- Six of these hold the roof of a small quadcopter 20 mm above its deck.
- Both ends bear on 2 mm plates and take M3 screws. The deepest reach 6 mm in from below and 6.6 mm from above.
- Two of the six stand inside printed collars with a 5.3 mm bore.
- Loads: a strapped battery pressing with 9 N at 5 g on the whole roof, screw tension, and sideways knocks in crashes. Four of them also anchor the arm bolts, so their threads are used at every arm change.
- Outdoor use, dry. Mass counts.
- 1,800 a year.

Threads that are undone at every repair decide the material: 7075-T6 aluminium keeps an M3 thread far better than plastic and weighs about a third of steel. The post is turned from round bar and anodised black.

It is 5 mm across, which slips into the 5.3 mm collars and leaves 1 mm of wall outside the thread. The length is the 20 mm plate spacing, with square faces for the plates to seat on.

Each end is tapped 9 mm deep. That takes 6.6 mm of screw with room to spare and leaves 2 mm of plain core in the middle. The 2.5 mm core hole runs right through, so chips and anodising fluid can drain. Both rims have a 0.2 mm chamfer. The two ends are alike, so the post cannot be fitted upside down.

The model, in CadQuery:

```python
"""Short post."""

import cadquery as cq

SHORT_POST = 20
M3 = 3
M3_PITCH = 0.5
POST_D, POST_TAP, POST_CHAMFER = 5, 9, 0.2


def tap_post(post):
    """The core hole and both threads of a post."""
    return (
        post.faces(">Z")
        .workplane(origin=(0, 0, 0))
        .cboreHole(M3 - M3_PITCH, M3, POST_TAP)
        .faces("<Z")
        .workplane(origin=(0, 0, 0))
        .hole(M3, POST_TAP)
    )


post = (
    cq.Workplane("XY")
    .circle(POST_D / 2)
    .extrude(SHORT_POST)
    .edges("%CIRCLE")
    .chamfer(POST_CHAMFER)
)

result = tap_post(post)
```
